The rollers of our mecanum wheels need a hard core that turns on a fixed steel axle, 2.5 mm across. A soft tread will be moulded round it: 32 mm long, barrel-shaped, 14.5 mm across in the middle and 11 mm at its ends. It must not creep along the core or come off.

The roller sits between two lugs whose faces are 36.4 mm apart. At each end a loose acetal washer, 8 mm across and 0.8 mm thick, lies between core and lug. The core carries 22 N across the axle and up to 18 N along it, at walking pace, without grease. Rooms are dry, but summer air can be damp, and the roller must still spin freely then. 36,000 a year.

At 36,000 a year this is a moulding. PA6 runs dry on steel, and the pressure is low: 22 N over 2.5 x 34 mm is 0.26 MPa.

Nylon grows in damp air, so the length follows from that. The lugs and washers leave 34.8 mm; I make the core 34 mm, which gives 0.8 mm of end play. Even 2% of growth, 0.7 mm, would leave it free. The bore is 2.75 mm, for 0.25 mm of play.

It is a spool: a 6 mm body with a 1 mm flange at each end. The flanges trap the 32 mm tread lengthwise and give the tread's mould something to close on. At 9.5 mm they cover the whole washer and stay 0.75 mm below the tread's ends, to keep off the floor. The bore is formed by a pin from each end and has no draft, so it bears over its full length.

The model, in OpenSCAD:

```openscad
// Roller core.

$fn = 96;

tread_l = 32;
flange_d = 9.5;
flange_t = 1;
core_d = 6;
core_bore = 2.75;
core_l = tread_l + 2 * flange_t;

eps = 0.01;

module roller_core() {
    difference() {
        union() {
            cylinder(d = core_d, h = core_l, center = true);
            for (end = [1, -1])
                translate([0, 0, end * (core_l - flange_t) / 2])
                    cylinder(d = flange_d, h = flange_t, center = true);
        }
        // bore
        cylinder(d = core_bore, h = core_l + 2 * eps, center = true);
    }
}

roller_core();
```
